The acetal lid of an underwater hull is held down by twelve M5 positions, 30° apart at 196 mm from its axis. Ten take cap screws with Ø8.5 heads and two take lifting eyes, each pulled up with 330 N. This part lies between those heads and the lid's flange and keeps them from sinking in over the years. The flange has Ø5.5 holes and reaches from the lid's crown, at 180 mm radius, out to 205 mm. Each screw should hold about 500 N to keep the seal squeezed. The plastic can shift 0.6 mm against metal, in fresh water up to 40 °C. Hands and a tether rub over the part; ten are made a year.

Straight under a screw head, 500 N on acetal is 15 MPa for good, and acetal creeps. A 1.5 mm steel layer spreads the load to about Ø11.5 and brings it down to 7 MPa.

Twelve loose washers would do that too, but they can be dropped into a tank and leave twelve edges for the tether to catch. One ring of 316 covers the whole flange, from Ø362, 1 mm clear of the crown all round, to Ø410. It is laser cut from sheet.

Its holes are Ø6.2, so the screws can shift 0.6 mm with the lid. Both faces have their edges brushed to 0.3 mm.

The part in build123d (millimetres):

```python
"""Rim ring."""

import math
from build123d import *

RIM_T = 1.5
EDGE_BREAK = 0.3  # brushed on both faces along the ring's outer and inner edges, which hands and tether meet
FLANGE_D = 410
HULL_CLEAR = 6.2  # for M5 in metal that is bolted to the hull, which moves 0.6 on it with warmth and water
RIM_BOLT_R = 196
RIM_BOLTS = 12
CROWN_D = 360
DOWN = (Align.CENTER, Align.CENTER, Align.MAX)


def polar(radius, angle):
    return radius * math.cos(math.radians(angle)), radius * math.sin(math.radians(angle))


def bolt_circle(radius, count, start=0, centre=(0, 0)):
    return [(centre[0] + x, centre[1] + y) for x, y in (polar(radius, start + 360 * k / count) for k in range(count))]


def on(z, points, turn=Location()):
    return [Pos(x, y, z) * turn for x, y in points]


RIM_HOLES = bolt_circle(RIM_BOLT_R, RIM_BOLTS)


def holes(places, d, depth):
    """Holes that run down the z axis of each place."""
    with Locations(*places):
        Cylinder(d / 2, depth, align=DOWN, mode=Mode.SUBTRACT)


with BuildPart() as ring:
    with BuildSketch():
        Circle(FLANGE_D / 2)
        Circle(CROWN_D / 2 + 1, mode=Mode.SUBTRACT)
    extrude(amount=RIM_T)
    chamfer(ring.faces().filter_by(Plane.XY).edges(), EDGE_BREAK)
    holes(on(RIM_T, RIM_HOLES), HULL_CLEAR, RIM_T)

result = ring.part
```
